An actuator raises the mower's deck by pushing a lever on a cross shaft. Design that outer lever; a second plate on the far side of the actuator's eye shares the load.

The shaft is a 25 mm steel tube, and the lever must be fixed to it for good. With the deck up, the actuator's pin is 70 mm from the tube's axis, at 118° from rearward, measured upward. The pin is a shoulder screw whose 8 mm shoulder seats against your plate and whose M6 end, 11 mm long, holds in it; the first 2.6 mm of that end is an undercut without thread. The actuator's eye ends 16.5 mm from the body's side wall, and everything has to fit in that space.

The actuator peaks at 1,800 N; count on all of it here, since the screw has play in the second plate. 1,000 a year, outdoors.

A flat plate, welded to the tube, is enough. I take 8 mm S235, because the thread decides: past the screw's undercut, M6 gets 5.4 mm of engagement, 0.9 diameters, without a welded nut. With three quarters of the thread's cylinder in shear at 216 MPa, it strips at π × 6 mm × 5.4 mm × 0.75 × 216 MPa = 16.5 kN, twice the 8.3 kN that tightening to 10 N m puts on it. With 0.5 mm beside the actuator's eye and 3 mm of screw standing out, 5 mm remains to the wall.

The outline is two circles and their tangents: 20 mm radius round the tube, 11 mm round the pin. Bending is greatest beside the boss, where the plate is about 35 mm wide: 1,800 N × 50 mm / (8 × 35² / 6) = 55 MPa.

The tube's hole is 25.3 mm, a close fit for welding. The laser cuts the outline and that hole. The M6 is drilled and tapped after welding, so that heat can't pull it out of line with the second plate. Then it is powder coated.

The part in FreeCAD (millimetres):

```python
"""Lift lever."""

import math

import FreeCAD as App
import Part
from FreeCAD import Vector

ARM_T = 8
LEVER = 70
LEVER_ANGLE = 118
ARM_BOSS = 20
LEVER_EYE = 11
LIFT_TUBE_D = 25


def sin(degrees):
    return math.sin(math.radians(degrees))


def cos(degrees):
    return math.cos(math.radians(degrees))


def polar(radius, degrees, centre=(0, 0)):
    return Vector(centre[0] + radius * cos(degrees), centre[1] + radius * sin(degrees), 0)


def link(r1, r2, length, angle=0):
    """Two circles and their common tangents: one at the origin, one at length along angle."""
    lean = math.degrees(math.acos((r1 - r2) / length))
    end = polar(length, angle)
    edges = [
        Part.Arc(polar(r1, angle + lean), polar(-r1, angle), polar(r1, angle - lean)).toShape(),
        Part.LineSegment(polar(r1, angle - lean), polar(r2, angle - lean, end)).toShape(),
        Part.Arc(polar(r2, angle - lean, end), polar(r2, angle, end), polar(r2, angle + lean, end)).toShape(),
        Part.LineSegment(polar(r2, angle + lean, end), polar(r1, angle + lean)).toShape(),
    ]
    return Part.Face(Part.Wire(edges))


def lift_plate(*arms):
    """Arms from one boss; each is its length, angle, eye radius and hole."""
    plate = None
    for length, angle, eye, _ in arms:
        arm = link(ARM_BOSS, eye, length, angle).extrude(Vector(0, 0, ARM_T))
        plate = arm if plate is None else plate.fuse(arm).removeSplitter()
    plate = plate.cut(Part.makeCylinder(LIFT_TUBE_D / 2 + 0.15, ARM_T + 2, Vector(0, 0, -1)))
    for length, angle, _, hole in arms:
        plate = plate.cut(Part.makeCylinder(hole / 2, ARM_T + 2, polar(length, angle) - Vector(0, 0, 1)))
    return plate


result = lift_plate((LEVER, LEVER_ANGLE, LEVER_EYE, 6))
Part.show(result)
```
